Design the right side panel of a bench chiller's cabinet. Datums: x from the centre line, to the right as seen from the rear, y from the deck's rear edge, z from the bench.

It screws into M4 nuts in three places:
- the base's underside, z = 10, at x = 101, y = 105 and 350, between feet 25 mm across at x = 99, y = 32 and 422
- the frame's front face, y = 448, at x = 102, z = 20.5 and 257
- the rear panel's flange, outer face at x = 118, from y = 6 to 30, at y = 20, z = 65, 240 and 415

Its top hides behind the deck's rim, whose inner face is at x = 123.5 and lower edge at z = 430.5. A foam strip on the frame pushes it outward there. The removable front panel clips into two rubber grommets for 8 mm holes in 1 mm sheet, facing forward at x = 104, z = 60 and 400.

About 60 m³/h of warm air leaves through it below z = 260, and no 12 mm finger may enter. It must come off with the deck in place. The cabinet holds 115 V wiring and its base is earthed, so the panel must be earthed too. 1,500 a year.

The grommets ask for 1 mm sheet, so I use DC01 steel, punched on a turret, bent and powder-coated. The turret suits the 195 vents: 7.5 mm squares at 14.5 mm pitch, too small for the finger. Together they open 110 cm², so 60 m³/h leaves at about 1.5 m/s.

The panel is 426.5 mm high. A 24 mm skirt turns in under the base, and a 24 mm return at the front takes both the frame's screws and the grommets. At the top a 5 mm lip turns outward and nearly fills the gap to the deck's rim. The panel reaches only 5 mm up behind that rim and its skirt is 9 mm above the bench, so with the screws out it drops clear and comes away sideways.

The rear edge is plain and lies over the rear panel's flange. Skirt and lip stop short of the corners, with reliefs at their ends, so that the bends don't meet and the skirt clears the feet. Screw holes are 5.5 mm for M4, to take up the bends' tolerance.

Powder insulates, and the screws pass through clearance holes, so a panel coated all over would have no reliable earth. I therefore have a 12 mm circle masked from the powder round the rear skirt hole, at y = 105, on the upper face, where the screw clamps the bare steel to the galvanised base. The circle reaches 2 mm beyond the screw's 8 mm head all round. A film of contact grease, put on before the panel is screwed up, keeps it from rusting.

The part in build123d (millimetres):

```python
"""Right side panel of the cabinet. The origin lies on the centre line, 6 mm in front of the deck's rear edge and 9 mm above the bench."""

from build123d import *

THIN = 1
BEND_R = 1.5
WIDE = 5.5
DECK_Z = 448
RIM = 17.5
CASE_W, REAR, SEAM, SEAM_GAP = 238, 6, 450, 2
SIDE_END = SEAM - SEAM_GAP / 2
BASE_Z, CRADLE_Z = 10, 268
CASE_Z = BASE_Z - THIN
TUCK = 5  # of the sides behind the deck's rim: less than the feet are high, so they drop out on the bench
CASE_H = DECK_Z - RIM + TUCK - CASE_Z
VENT, RELIEF = 7.5, 2
RETURN = 24
TOP_LIP = 5
SIDE_VENTS = ((244.5, 127), 14.5, 13, 15)
CATCH_GROMMET = (8, 5, 11)


def pairs(x, *ys):
    return [(side * x, y) for y in ys for side in (-1, 1)]


SKIRT_SCREWS = pairs(101, 105, 350)
FRONT_SCREWS, CATCHES = pairs(102, BASE_Z + 10.5, CRADLE_Z - 11), pairs(104, 60, 400)  # x and z
LAP_SCREWS = [(REAR + 14, z) for z in (65, 240, 415)]  # y and z
CUT = Mode.SUBTRACT
ABOVE = (Align.CENTER, Align.CENTER, Align.MIN)
UP = (0, 0, 1)
DOWN = (0, 0, -1)
AFT = (0, -1, 0)
FORE = (0, 1, 0)
RIGHT = (1, 0, 0)


def plan(y0, z=0):
    """Plane for the product's x and y on a piece whose origin lies at y0."""
    return Plane((0, -y0, z))


def wall(y, z0=0):
    """Plane for the product's x and z on a piece whose origin lies at z0."""
    return Plane((0, y, -z0), RIGHT, AFT)


def flank(x, y0=0, z0=0):
    """Plane for the product's y and z on a piece whose origin lies at y0, z0."""
    return Plane((x, -y0, -z0), FORE, RIGHT)


def pierce(plane, shape, places, depth=2.5):
    """Cuts a hole (a diameter), a window (width, height) or a sketch at each place."""
    if not isinstance(shape, Sketch):
        with BuildSketch(mode=Mode.PRIVATE) as opening:
            Rectangle(*shape) if isinstance(shape, tuple) else Circle(shape / 2)
        shape = opening.sketch
    punch = extrude(Pos(0, 0, -depth) * shape, 2 * depth, dir=UP, mode=Mode.PRIVATE)
    with Locations(*[plane.location * Pos(*p) for p in places]):
        add(punch, mode=CUT)


def vents(middle, pitch, columns, rows):
    return [(middle[0] + pitch * (i - (columns - 1) / 2), middle[1] + pitch * (j - (rows - 1) / 2)) for j in range(rows) for i in range(columns)]


def flange(edge, out, up, length, height, t, r=BEND_R, wider=0, corner=0):
    """A right-angled bend and its leg; edge is the middle of the line where the outer faces would meet."""
    with BuildPart(mode=Mode.PRIVATE) as leg:
        with BuildSketch(Plane.XZ):
            with Locations((-r - t, r + t)):
                Circle(r + t)
                Circle(r, mode=CUT)
                Rectangle(r + t, r + t, align=(Align.MIN, Align.MAX), mode=Mode.INTERSECT)
        extrude(amount=length / 2, both=True)
        with Locations((-t / 2, 0, r + t)):
            Box(t, length + 2 * wider, height - r - t, align=ABOVE)
        if corner:
            fillet(leg.edges().filter_by(Axis.X).group_by(Axis.Z)[-1], corner)
    return Plane(edge, out, up) * leg.part


def case_side(side, start):
    """A side of the cabinet, with a skirt under the base, a lip behind the deck's rim and a return that is screwed to the frame's front."""
    x, depth, bend, inward = side * CASE_W / 2, SIDE_END - REAR, BEND_R + THIN, (-side, 0, 0)
    skirt = depth - 94
    with BuildPart(mode=Mode.PRIVATE) as panel:
        with Locations((x - side * THIN / 2, start)):
            Box(THIN, depth - bend - start, CASE_H, align=(Align.CENTER, Align.MIN, Align.MIN))
        pierce(flank(x), (skirt + 2 * RELIEF, 2 * bend), [(depth / 2, 0), (depth / 2, CASE_H)])
        add(flange((x, depth / 2, 0), DOWN, inward, skirt, RETURN, THIN))
        add(flange((x - side * THIN, depth / 2, CASE_H), UP, (side, 0, 0), skirt, TOP_LIP, THIN))
        add(flange((x, depth, CASE_H / 2), FORE, inward, CASE_H, RETURN, THIN))
        pierce(flank(x, REAR, CASE_Z), (VENT, VENT), vents(*SIDE_VENTS))
        pierce(plan(REAR), WIDE, SKIRT_SCREWS)  # a 12 mm circle round the rear one is masked from powder on the upper face, to earth the panel
        pierce(wall(depth, CASE_Z), WIDE, FRONT_SCREWS)
        pierce(wall(depth, CASE_Z), CATCH_GROMMET[0], CATCHES)
    return panel.part


with BuildPart() as side:
    add(case_side(1, THIN))
    pierce(flank(CASE_W / 2, REAR, CASE_Z), WIDE, LAP_SCREWS)

result = side.part
```
